- Joins a palletizing robot's turning waist reducer to the deck above. Heights are from the reducer flange's underside.
- Reducer: flange 284 mm across, 22 thick, with twelve M10 clearance holes on a 262 circle. Below it the case is 240 across, down to −60. Grease ports face left and rear at −42 and must stay reachable.
- Deck: underside at +100, with a ring groove 3 deep, from 282 to 336.1 across.
- A 30 mm drive belt leaves at 24 degrees from the front, toward the left, between +39 and +69. It is 88 mm wide overall at 134 mm from the axis, and is laid in before the deck goes on.
- The fixed base ring's top is at −78. The housing's opening round the neck is 344 across.
- Load: 4,700 N m of tilt, 2,400 N m of torque.
- 200 a year, indoors.

The neck is a thick ring that widens from foot to deck, which suits grey iron. Outside and bore both open upward, so it is sand cast without a core, then turned all over.

The foot is 252 mm across and ends 3 mm above the base ring. The outside flares to 336 mm at the reducer's flange. A 240.15 mm pilot centres the case, and the top enters the deck's groove.

Twelve M10 threads take the reducer: 4 × 4,700 / (12 × 0.262) = 6 kN a screw from tilt. Eleven M12 on a 312 mm circle take the deck; the twelfth place is lost to the belt. Threads are over two diameters deep, because iron is weaker than the screws.

The belt slot is 104 mm wide, about 8 mm clear on each side, and open at the top so that the belt drops in. Two 22 mm holes reach the grease ports.

CAD program (build123d, mm):

```python
"""Neck. The reducer flange's underside is at z = 140; x points to the front and y to the left."""

import math
from collections import namedtuple
from build123d import *

REDUCER_TOP = 172
CARRIER_D = 200
CASE_D = 240
CASE_BOLT_R = 131
CASE_Z = 140
CASE_FLANGE_T = 22
NECK_Z, NECK_FOOT_D, NECK_D = 65, 252, 336
NECK_BORE, NECK_BOLT_R, NECK_SEAT, NECK_GAP, NECK_RELIEF = 288, 156, 3, 104, 86
REDUCER_PORT_Z, PORT_ACCESS = 98, 22  # the reducer's grease inlet and outlet, and their openings in the neck
DECK_Z = 240
DOWEL_SLOT_TRAVEL = 1
WAIST_MOTOR_ANGLE = 24
UP, DOWN, FAR, NEAR, FRONT, REAR = (Vector(v) for v in ((0, 0, 1), (0, 0, -1), (0, 1, 0), (0, -1, 0), (1, 0, 0), (-1, 0, 0)))


def polar(r, degrees, z=0):
    return Vector(r * math.cos(math.radians(degrees)), r * math.sin(math.radians(degrees)), z)


def ring(r, count, z=0, start=0, about=(0, 0, 0)):
    return [polar(r, start + 360 * k / count, z) + about for k in range(count)]


def at(origin, z=UP, x=None):
    """A place with its z axis, and its x axis where that matters."""
    return Location(Plane(origin, x_dir=x, z_dir=z))


def rounded(corners):
    """A face through corners (x, y) or (x, y, radius)."""
    spots, marks, edges = [Vector(*c[:2]) for c in corners], [], []
    for k, (spot, corner) in enumerate(zip(spots, corners)):
        back, on = (spots[k - 1] - spot).normalized(), (spots[(k + 1) % len(spots)] - spot).normalized()
        r, half = corner[2] if len(corner) > 2 else 0, math.radians(back.get_angle(on)) / 2
        marks.append([spot + back * (r / math.tan(half)), spot + (back + on).normalized() * (r / math.sin(half) - r), spot + on * (r / math.tan(half))] if r else [spot])
    for mark, following in zip(marks, marks[1:] + marks[:1]):
        if len(mark) > 1:
            edges.append(Edge.make_three_point_arc(*mark))
        edges.append(Edge.make_line(mark[-1], following[0]))
    return Face(Wire(edges))


def oblong(x0, x1, y0, y1, r=0):
    return rounded([(x0, y0, r), (x1, y0, r), (x1, y1, r), (x0, y1, r)])


def wrapped(circles):
    """The face that a taut band makes round circles (x, y, radius), clockwise."""
    runs, edges = [], []
    for (x0, y0, r0), (x1, y1, r1) in zip(circles, circles[1:] + circles[:1]):
        span = Vector(x1 - x0, y1 - y0)
        out = span.normalized().rotate(Axis.Z, math.degrees(math.acos((r0 - r1) / span.length)))
        runs.append((Vector(x0, y0) + out * r0, Vector(x1, y1) + out * r1))
    for (start, end), (following, _) in zip(runs, runs[1:] + runs[:1]):
        edges.append(Edge.make_line(start, end))
        if (following - end).length > 1e-6:
            edges.append(Edge.make_tangent_arc(end, end - start, following))
    return Face(Wire(edges))


def layer(face, z0, z1, mode=Mode.ADD):
    extrude(Plane.XY.offset(z0) * face, amount=z1 - z0, dir=UP, mode=mode)


def spun(profile, place=Location()):
    """A profile of (diameter, z) turned about the z axis of a place."""
    return place * Solid.revolve(Face(Wire.make_polygon([(d / 2, 0, z) for d, z in profile])), 360, Axis.Z)


PITCH = {3: 0.5, 4: 0.7, 5: 0.8, 6: 1, 8: 1.25, 10: 1.5, 12: 1.75, 16: 2}
CLEARANCE = {3: 3.4, 4: 4.5, 5: 5.5, 6: 6.6, 8: 9, 10: 11, 12: 13.5, 16: 17.5}
COUNTERBORE = {5: (10, 6), 6: (11, 7), 8: (15, 10), 10: (18, 11), 12: (20, 13)}
LEAD_IN, REAMER_ROOM = 0.8, 0.6
Bore = namedtuple("Bore", "kind size at way depth through pitch left along", defaults=(None,))


def holes(kind, size, spots, way, depth, through=True, pitch=None, left=False):
    """kind: plain, reamed or seat (bored, with a lead-in) by diameter; clear, sunk, countersunk or tapped by thread."""
    return [Bore(kind, size, Vector(spot), way, depth, through, pitch or PITCH.get(size), left) for spot in spots]


def slot_outline(hole):
    return at(hole.at, hole.way, hole.along) * wrapped([(x * DOWEL_SLOT_TRAVEL, 0, hole.size / 2) for x in (-1, 1)])


def hole_profile(hole):
    size, end = hole.size, hole.depth + 0.5 * hole.through
    if hole.kind == "sunk":
        head, sink = COUNTERBORE[size]
        return [(head, 0), (head, sink), (CLEARANCE[size], sink), (CLEARANCE[size], end)]
    if hole.kind == "countersunk":
        return [(2.24 * size, 0), (CLEARANCE[size], (2.24 * size - CLEARANCE[size]) / 2), (CLEARANCE[size], end)]
    if hole.kind == "seat":
        return [(size + 2 * LEAD_IN, 0), (size, LEAD_IN), (size, end)]
    if hole.kind == "tapped" and not hole.through:
        return [(size, 0), (size, end), (size - hole.pitch, end), (size - hole.pitch, end + 3 * hole.pitch)]
    if hole.kind == "reamed" and not hole.through:
        return [(size, 0), (size, end + REAMER_ROOM), (0.2, end + REAMER_ROOM + 0.3 * (size - 0.2))]
    d = CLEARANCE[size] if hole.kind == "clear" else size
    return [(d, 0), (d, end)]


def cut_holes(table):
    for h in table:
        if h.kind == "slot":
            extrude(slot_outline(h), amount=h.depth, dir=h.way, mode=Mode.SUBTRACT)
    for kind in dict.fromkeys((h.kind, h.size) for h in table if h.kind != "slot"):
        tools = [(hole_profile(h), at(h.at, h.way)) for h in table if (h.kind, h.size) == kind]
        add([spun([(0, 0), *profile, (0, profile[-1][1])], place) for profile, place in tools], mode=Mode.SUBTRACT)


def under(table, place=Location()):
    """Where the screws of these holes come out on the other side."""
    return [(place * Pos(h.at + h.way * h.depth)).position for h in table]


CASE_HOLES = holes("clear", 10, ring(CASE_BOLT_R, 12, CASE_Z + CASE_FLANGE_T), DOWN, CASE_FLANGE_T)
CASE_INLET = holes("tapped", 6, [(0, CASE_D / 2, REDUCER_PORT_Z)], NEAR, (CASE_D - CARRIER_D) / 2)
CASE_OUTLET = holes("tapped", 10, [(-CASE_D / 2, 0, REDUCER_PORT_Z)], FRONT, (CASE_D - CARRIER_D) / 2, pitch=1)
NECK_TOP = DECK_Z + NECK_SEAT
NECK_OUTSIDE = [(NECK_FOOT_D, NECK_Z), (NECK_D, CASE_Z), (NECK_D, NECK_TOP - LEAD_IN), (NECK_D - 2 * LEAD_IN, NECK_TOP)]
NECK_PILOT = CASE_D + 0.15
NECK_INSIDE = [(NECK_BORE, NECK_TOP), (NECK_BORE, CASE_Z), (NECK_PILOT + 2 * LEAD_IN, CASE_Z), (NECK_PILOT, CASE_Z - LEAD_IN), (NECK_PILOT, NECK_RELIEF), (CASE_D + 4, NECK_RELIEF - 2), (CASE_D + 4, NECK_Z)]
NECK_SPOTS = ring(NECK_BOLT_R, 12, NECK_TOP, WAIST_MOTOR_ANGLE)[1:]
NECK_TAPS = holes("tapped", 12, NECK_SPOTS, DOWN, 26, False) + holes("tapped", 10, under(CASE_HOLES), DOWN, 21, False)
NECK_PORTS = [hole for h in CASE_INLET + CASE_OUTLET for hole in holes("plain", PORT_ACCESS, [h.at - h.way * (NECK_D - CASE_D) / 2], h.way, (NECK_D - CASE_D) / 2 + 1)]


def belt_gap():
    return Rot(0, 0, WAIST_MOTOR_ANGLE) * oblong(NECK_BORE / 2 - 30, NECK_D / 2 + 15, -NECK_GAP / 2, NECK_GAP / 2)


with BuildPart() as neck:
    add(spun(NECK_OUTSIDE + NECK_INSIDE))
    layer(belt_gap(), REDUCER_TOP, NECK_TOP, Mode.SUBTRACT)
    cut_holes(NECK_TAPS + NECK_PORTS)

result = neck.part
```
